Design the rear cover of a pneumatic linear unit, 400 a year. Measured from the housing's rear face and the unit's axis, the housing is 62 mm wide and 105 mm high. A plate 10 mm thick, 56.6 mm wide and 99 mm high stands on it; both its sides are stepped in by 0.7 mm over the first 4 mm. Valves, a circuit board and leads fill the space up to 52 mm back, 26 mm to each side, and 46 mm up and down. An M3 threaded post ends 70 mm back and 24.5 mm below the axis. An M12 panel plug, 15 mm long outside its wall, and two 6 mm air hoses leave to the rear, and people will tug at them. The cover may reach 90 mm back, and must come off for service.

A deep, thin shell at 400 a year would waste most of a milled block, so it is moulded in ABS with 2.4 mm walls. Everything draws along one axis: sides have 1 degree of draft, top and bottom 1.7, and the holes for plug, hoses and screw face the rear.

Two slots at each corner, 15 mm long, free a spring tab. Its barb is only 0.25 mm high and clicks behind the plate's step. With the cavity open, the tabs can spring out and the barbs strip off the core, so no side slide is needed.

Such low barbs won't hold against a tug on the plug's lead. One M3 screw through a sunk well into the post takes that pull. The 6 mm hoses slide in their 6.4 mm holes, so a tug on them goes to the push-in valves inside, not to the cover. The plug sits on a floor 64 mm back inside a 34 mm boss that ends at 80 mm, so its 15 mm stay 1 mm inside the rim. The back is half round.

The model, in CadQuery:

```python
"""Hood."""

from math import radians, tan
import cadquery as cq

BOTH = (1, -1)
CLEAR = {3: 3.4, 4: 4.5, 5: 5.5, 6: 6.6}
HALF_W = 31
HALF_H = 52.5
BEVEL = 4.5
REAR_T = 10
REAR_Y = 28.3
HOOD_L, HOOD_WALL, HOOD_DRAFT, HOOD_TAPER, BOSS_D, BOSS_END, BOSS_BLEND = 75, 2.4, 1, 1.7, 34, 80, 2
HOOD_GROOVES, GROOVE_WIDE, GROOVE_DEEP, HOOD_SLOT_L, HOOD_SLOT_W = (30.5, 36.5, 42.5), 2.4, 0.7, 15, 1.8
BARB_X = 4
BARB_H = 0.25
BARB_W = 6
PAD_L = 28
CATCH_ANGLE = 30
BOSS_FLOOR, INLET_D, INLET_Z, HOSE_HOLE_D, HOSE_HOLES = 64, 12, 4.5, 6.4, [(s * 7.5, -7.5) for s in BOTH]  # M12 panel plug and two 6 mm hoses
HOOD_POST_Z, HOOD_POST_L, WELL_D = -24.5, 60, 6.4  # the hood's screw


def both_ways(half):
    """A section from its upper half."""
    return [*half, *[(x, -z) for x, z in reversed(half)]]


HOOD_SLOPE, TOP_SLOPE = tan(radians(HOOD_DRAFT)), tan(radians(HOOD_TAPER))
HOOD_CENTRE = (HOOD_L - HALF_W) / (1 - HOOD_SLOPE)


def hood_side(x, wall):
    """The hood's side from the bottom up, as (y, z): outside with its grooves, or a wall further in."""
    y, z, bevel = HALF_W - x * HOOD_SLOPE - wall, HALF_H - x * TOP_SLOPE - wall + 0.5, BEVEL - 0.6 * wall + 0.5
    grooves = [p for g in HOOD_GROOVES for p in (
        (y, g - GROOVE_WIDE / 2), (y - GROOVE_DEEP, g - HOOD_SLOT_W / 2 + 0.3), (y - GROOVE_DEEP, g + HOOD_SLOT_W / 2 - 0.3), (y, g + GROOVE_WIDE / 2))]
    upper = [*(grooves if not wall else []), (y, z - bevel), (y - bevel, z)]
    return [(a, -b) for a, b in reversed(upper)] + upper


def hood_body(wall):
    """The hood's outside, or with a wall the room in it: straight sides and a half-round back."""
    sections = []
    for x in (0, HOOD_CENTRE):
        side = hood_side(x, wall)
        ring = side + [(-y, z) for y, z in reversed(side)]
        sections.append(cq.Wire.makePolygon([cq.Vector(x, y, z) for y, z in ring], close=True))
    sides = cq.Workplane(obj=cq.Solid.makeLoft(sections, True))
    back = (
        cq.Workplane("YZ", origin=(HOOD_CENTRE, 0, 0))
        .polyline([(0, side[0][1]), *side, (0, side[-1][1])])
        .close()
        .revolve(180, (0, 0, 0), (0, -1, 0))
    )
    # draft of top and bottom
    draft = (
        cq.Workplane("XZ")
        .polyline(both_ways([(-1, HALF_H - wall + TOP_SLOPE), (BOSS_END, HALF_H - wall - BOSS_END * TOP_SLOPE)]))
        .close()
        .extrude(HALF_W + 1, both=True)
    )
    return sides.union(back).intersect(draft)


def drafted(d, x, length, y=0, z=0):
    """A round that is d across at x, and widens by the hood's draft over a length along X, either way."""
    plane = cq.Plane(origin=(x, y, z), xDir=(0, 1, 0), normal=(1 if length > 0 else -1, 0, 0))
    cone = cq.Solid.makeCone(d / 2, d / 2 + abs(length) * HOOD_SLOPE, abs(length))
    return cq.Workplane(obj=cone.moved(cq.Location(plane)))


BOSS_BORE = BOSS_D - 2 * HOOD_WALL - 2 * (BOSS_END - BOSS_FLOOR) * HOOD_SLOPE
WELL_X = REAR_T + HOOD_POST_L + HOOD_WALL


def hood_room():
    """The room in the hood, into which the boss's floor and the screw's well stand."""
    return (
        hood_body(HOOD_WALL)
        .cut(drafted(BOSS_BORE + 2 * HOOD_WALL, BOSS_FLOOR - HOOD_WALL, BOSS_END - BOSS_FLOOR))
        .cut(drafted(WELL_D + 4, WELL_X - HOOD_WALL, BOSS_END - WELL_X, z=HOOD_POST_Z))
    )


def hood_slots():
    """Two slots at each corner free a spring tab."""
    slot = both_ways([(0, HOOD_SLOT_W / 2), (HOOD_SLOT_L, HOOD_SLOT_W / 2 - 0.15)])
    slots = cq.Workplane("XZ")
    for middle in [s * z for s in BOTH for z in HOOD_GROOVES[::2]]:
        slots = slots.polyline([(x, middle + z) for x, z in slot]).close()
    return slots.extrude(HALF_W + 1, both=True)


HOOD_HOLES = [
    (INLET_D + 0.2, BOSS_FLOOR, [(0, INLET_Z)]), (HOSE_HOLE_D, BOSS_FLOOR, HOSE_HOLES), (CLEAR[3], WELL_X, [(0, HOOD_POST_Z)])]


def make_hood():
    """Each tab lies on the rear plate with a pad, and its barb clicks in behind the plate's step; the screw in the back takes the pull of the plug."""
    hood = hood_body(0).union(drafted(BOSS_D, BOSS_END, HOOD_CENTRE - BOSS_END))
    hood = (
        hood.edges("not %LINE")
        .filter(lambda e: HOOD_L - 10 < e.Center().x < HOOD_L + 1 and abs(e.Center().z) < BOSS_D / 2)
        .fillet(BOSS_BLEND)
    )
    hood = hood.faces(">X").edges().fillet(1)
    hood = (
        hood.cut(hood_room())
        .cut(hood_slots())
        .cut(drafted(BOSS_BORE, BOSS_FLOOR, BOSS_END - BOSS_FLOOR))
        .cut(drafted(WELL_D, WELL_X, BOSS_END - WELL_X, z=HOOD_POST_Z))
    )
    for d, x, at in HOOD_HOLES:
        hood = hood.cut(cq.Workplane("YZ", origin=(x, 0, 0)).pushPoints(at).circle(d / 2).extrude(-HOOD_WALL))
    wall, crest = HALF_W - HOOD_WALL, BARB_X - BARB_H / tan(radians(CATCH_ANGLE))
    pad = [(0.3, wall), (crest, REAR_Y - BARB_H), (BARB_X, REAR_Y), (BARB_X + PAD_L, REAR_Y - PAD_L * HOOD_SLOPE / 2), (BARB_X + PAD_L, wall)]
    for t in BOTH:  # low enough to be stripped off the core
        pads = cq.Workplane("XY", origin=(0, 0, t * HOOD_GROOVES[1]))
        for s in BOTH:
            pads = pads.polyline([(x, s * y) for x, y in pad]).close()
        hood = hood.union(pads.extrude(BARB_W / 2, both=True))
    return hood


result = make_hood()
```
